The base is the foot and ballast of a 1.2 m loudspeaker stand for indoor floors; 20,000 are needed a year. Take the centre of its underside as datum. Three M8 spikes screw in from below at the corners of a triangle with 285 mm sides, centred on the datum, with 20 mm of stem inside and 13 mm lock nuts against the underside. Discs of 37 mm diameter and 1.5 mm thickness cover the holes on top. The pole's foot, 36.5 mm across its corners, stands on the centre, 20.5 mm up, and is held by an M10 bolt from below with a 20 mm washer; bolt head and washers are 10.6 mm high and must not show below. The pole brings 172 N down and a tipping moment of 34 N m. Floor space is 370 x 330 mm. The base should weigh about 5 kg, with its mass low, and any casting or moulding tool may have only two parts and no core.

Mass is wanted here, so I use cast iron, sand-cast. With no core allowed, the underside has one open pocket, 10 mm deep, and the mould parts level with its ceiling. The outside and the pocket draft 2 degrees from there. Above it lies a 12 mm deck, which is most of the 5 kg.

The corners are solid bosses, 48 mm across and 30 mm high, since the deck alone could not take 20 mm of stem. A recess 1 mm deep in each top locates the disc.

At the centre, spot faces on both sides make the pole stand square: 38 mm wide and 1.5 mm deep on top, 22 mm wide below for the washer. They leave 9 mm of iron. The washer's face lies 11.5 mm up, so the 10.6 mm stack stays hidden. Holding 34 N m over the foot's 16 mm half width takes about 2.1 kN of bolt tension, little for an M10.

The base as drawn does not keep the stand upright against that moment from every side. The line between two spikes runs 82 mm from the centre, where the pole's 172 N and the base's 49 N hold only 18 N m of the 34. Three spikes cannot cure this within the brief. The floor space lets them stand about 320 mm apart, 92 mm from centre to line, which holds 20 N m with a 5 kg base and takes one of about 20 kg to hold 34. Spikes 560 mm apart would hold 36 N m at 5 kg, but on about 610 x 535 mm of floor, and with three arms in place of the triangle, which would weigh some 15 kg at that size. A fourth spike departs least from the brief. On a rectangle of 320 x 280 mm, which the floor space allows, the nearest line runs 140 mm from the centre and holds 31 N m at 5 kg and 35 N m at 8 kg, though all four spikes must then be screwed down to touch the floor, or the stand rocks. The lead engineer must therefore choose whether floor, weight or the three spikes give way. I would take four spikes and 8 kg. The base must be redrawn to suit before it is made.

The model, in CadQuery:

```python
"""Base. The pole stands on the triangle's centre, so that the three spikes share the load."""

from math import cos, radians, sin, sqrt, tan
import cadquery as cq

SPIKE_SPACING = 285
BASE_H, BASE_EDGE, BASE_ROUND = 22, 10, 12  # the sides lie BASE_EDGE outside the spikes
POCKET, SKIRT, BASE_FILLET, BASE_DRAFT = 10, 10, 3, 2  # shallow pocket under a heavy deck
BOSS_D, BOSS_H, BOSS_ROUND = 48, 30, 2
HUB_HOLE, SPOT_D = 11, 22  # for the pole bolt and its washer
SEAT_D, SEAT_DEEP = 38, 1.5  # spot face for the pole
DISC_SEAT = 39
DISC_SUNK = 1
SPIKE_M = 8
CORNER_R = SPIKE_SPACING / sqrt(3)
CORNERS = [(CORNER_R * cos(radians(a)), CORNER_R * sin(radians(a))) for a in (-90, 30, 150)]
BASE_SIDE = CORNER_R / 2 + BASE_EDGE
HUB_Z = POCKET + SEAT_DEEP


def lean(height, angle):
    return height * tan(radians(angle))


def triangle(side):
    """A triangle with its sides at this distance from the centre and a corner on -y."""
    return cq.Workplane("XY").transformed(rotate=(0, 0, -90)).polygon(3, 4 * side)


def make_base_half(plate, boss, roll=0):
    """The outside on one side of the parting: a triangle with a boss at each corner."""
    half = triangle(BASE_SIDE).extrude(plate, taper=BASE_DRAFT)
    if roll:
        half = half.faces(">Z").edges().fillet(roll)
    cone = cq.Solid.makeCone(BOSS_D / 2, BOSS_D / 2 - lean(boss, BASE_DRAFT), boss)
    half = half.union(cq.Workplane("XY").pushPoints(CORNERS).eachpoint(lambda loc: cone.moved(loc)))
    # the curves where the bosses meet the plate
    half = half.edges().filter(
        lambda e: e.geomType() != "LINE" and 1 < e.Center().z < boss - 1
    ).fillet(BASE_FILLET)
    return half.faces(">Z").edges().fillet(BOSS_ROUND)


def make_casting():
    """Parted level with the pocket's ceiling, so that it needs no core; deck and solid bosses are the stand's ballast."""
    upper = make_base_half(BASE_H - POCKET, BOSS_H - POCKET, BASE_ROUND)
    lower = make_base_half(POCKET, POCKET).mirror("XY")
    body = upper.union(lower).translate((0, 0, POCKET))
    seats = (
        cq.Workplane("XY", origin=(0, 0, BOSS_H - DISC_SUNK))
        .pushPoints(CORNERS)
        .circle(DISC_SEAT / 2)
        .extrude(DISC_SUNK, taper=-3 * BASE_DRAFT)
    )
    pocket = (
        triangle(BASE_SIDE - SKIRT - BOSS_D / 2)
        .offset2D(BOSS_D / 2)
        .extrude(POCKET, taper=BASE_DRAFT)
        .faces(">Z")
        .edges()
        .fillet(BASE_FILLET)
    )
    return body.cut(seats).cut(pocket)


casting = make_casting()
base = (
    casting.copyWorkplane(cq.Workplane("XY", origin=(0, 0, BOSS_H)))
    .pushPoints(CORNERS)
    .hole(SPIKE_M)
    .copyWorkplane(cq.Workplane("XY", origin=(0, 0, BASE_H)))
    .cboreHole(HUB_HOLE, SEAT_D, SEAT_DEEP)
    .cut(cq.Workplane("XY").circle(SPOT_D / 2).extrude(HUB_Z))
)

result = base
```
